This plate lies on the wall and carries a four-gang switch. Positions are x, y from its centre, heights from the wall. Two M4 screws, heads 8 × 1 mm, fix it at x = ±30 to a box 75 mm wide; it must take pitches of 60 to 60.3 mm and 2.5° of tilt. Each pulls 625 N at 0.5 N·m. Four 10 mm threaded bushes pass through at (±14.5, ±13.5). The housing's lid lies 1.2 mm behind the wall's face, held by two 2.2 mm screws at (0, ±13.5) with heads 4.2 × 1.8 mm. A cover's back is 2.6 mm in front of the wall. Its frame leaves 81.3 × 77.3 mm, corners 12.15 mm, and has 45° barbs, 5 mm long, at x = ±14.5, y = ±38.65, that project 0.6 mm inwards with their points at height 0.6 mm. An earth terminal's 2.5 mm spigot is riveted in at (−29, 25). Dry rooms; 100,000 a year.

Screw heads 1 mm high under a cover at 2.6 mm leave at most 1.6 mm for the plate, so I take 1.52 mm S355, stamped in a progressive die and zinc plated. On a 75 mm box each screw pulls 7.5 mm inside the edge: 4,690 N·mm. Through two bush holes and the slots round two tabs, 45.6 mm of width remains, which gives 267 MPa. Beside the screw heads it will be higher, so 0.5 N·m is the limit.

The 1.8 mm heads would hit the cover from a flat plate. Two dishes 1.2 mm deep sink them, and their backs rest on the lid. One fixing slot is 5.1 mm long across, for the pitch; the other is 11 mm upright, for 3° of levelling.

Four tabs 6 mm wide are bent 15° off the wall, so that their tips sit at 1.05 mm on the barbs' front slopes and take up the play. Relief slots of 1.6 mm free their sides.

The model, in CadQuery:

```python
"""Support plate."""

from math import atan2, cos, radians, sin, tan
import cadquery as cq

PLAY = 0.15
PITCH_X = 29
PITCH_Y = 27
BARB_H = 0.6
SUPPORT_W, SUPPORT_L, SUPPORT_R, SUPPORT_T, BUSH_HOLE = 81, 77, 12, 1.52, 10.2
CATCH_W, CATCH_RISE, CATCH_GAP, CATCH_ROOT = 6, 15, 1.6, 33  # tabs bent off the wall for the barbs
FIX_PITCH, FIX_HOLE = 60, 4.5  # 86-type box, M4 at 60; the slots also take 60.3 of BS 4662
FIX_SLOTS = (5.1, 0), (11, 90)  # length and direction: one for the pitch, one to level the plate by 3 degrees each way
SCREW_DISH = (6, 6, 1.2)  # the flat's width and length, and its depth
SCREW_HOLE, EARTH_AT = 2.6, (-29, 25)
CORNER_R = 0.5
SPIGOT_HOLE = 2.6
CATCH_Z = 2 * BARB_H - PLAY  # where the tab's tip meets the barb
CATCH_BEND = SUPPORT_L / 2 - CATCH_Z / tan(radians(CATCH_RISE))
GANGS = [(x * PITCH_X / 2, y * PITCH_Y / 2) for y in (1, -1) for x in (-1, 1)]
SCREWS = [(0, y * PITCH_Y / 2) for y in (1, -1)]
FIXINGS = [(x * FIX_PITCH / 2, 0) for x in (-1, 1)]
CATCHES = [(x * PITCH_X / 2, a) for a in (0, 180) for x in (-1, 1)]  # offset along x, then turn about z


def make_tongue(width, thickness, radius, root, bend, tip):
    """A strip that runs along y from its root and is bent up to its tip."""
    rise = atan2(tip[1], tip[0] - bend)
    setback = (radius + thickness) * tan(rise / 2)
    arc_end = (bend + setback * cos(rise), setback * sin(rise))
    across = (-thickness * sin(rise), thickness * cos(rise))
    return (
        cq.Workplane("YZ")
        .moveTo(root, 0)
        .lineTo(bend - setback, 0)
        .tangentArcPoint(arc_end, relative=False)
        .lineTo(*tip)
        .line(*across)
        .lineTo(arc_end[0] + across[0], arc_end[1] + across[1])
        .tangentArcPoint((bend - setback, thickness), relative=False)
        .lineTo(root, thickness)
        .close()
        .extrude(width / 2, both=True)
    )


def make_dish(width, length, depth):
    """A round or oblong emboss with walls at 45 degrees, hanging from z = 0."""
    if length > width:
        outline = cq.Workplane("XY").slot2D(length + 2 * depth, width + 2 * depth, 90)
    else:
        outline = cq.Workplane("XY").circle(width / 2 + depth)
    return outline.extrude(depth, taper=45).rotate((0, 0, 0), (1, 0, 0), 180)


catch = make_tongue(CATCH_W, SUPPORT_T, SUPPORT_T, CATCH_ROOT, CATCH_BEND, (SUPPORT_L / 2, CATCH_Z))
dish = make_dish(*SCREW_DISH)

notches = (
    cq.Workplane("XY")
    .rarray(PITCH_X, SUPPORT_L, 2, 2)
    .rect(CATCH_W + 2 * CATCH_GAP, SUPPORT_L - 2 * CATCH_ROOT)
    .extrude(SUPPORT_T)
    .edges("|Z")
    .fillet(CORNER_R)
)
plate = (
    cq.Workplane("XY")
    .box(SUPPORT_W, SUPPORT_L, SUPPORT_T, centered=(True, True, False))
    .edges("|Z")
    .fillet(SUPPORT_R)
    .cut(notches)
)
for x, angle in CATCHES:
    plate = plate.union(catch.translate((x, 0, 0)).rotate((0, 0, 0), (0, 0, 1), angle))
for x, y in SCREWS:
    plate = plate.union(dish.translate((x, y, 0))).cut(dish.translate((x, y, SUPPORT_T)))

holes = (
    cq.Workplane("XY")
    .pushPoints(GANGS)
    .circle(BUSH_HOLE / 2)
    .pushPoints(SCREWS)
    .circle(SCREW_HOLE / 2)
    .pushPoints([EARTH_AT])
    .circle(SPIGOT_HOLE / 2)
)
for place, (length, angle) in zip(FIXINGS, FIX_SLOTS):
    holes = holes.pushPoints([place]).slot2D(length, FIX_HOLE, angle)
plate = plate.cut(holes.extrude(SUPPORT_T, both=True))

result = plate
```
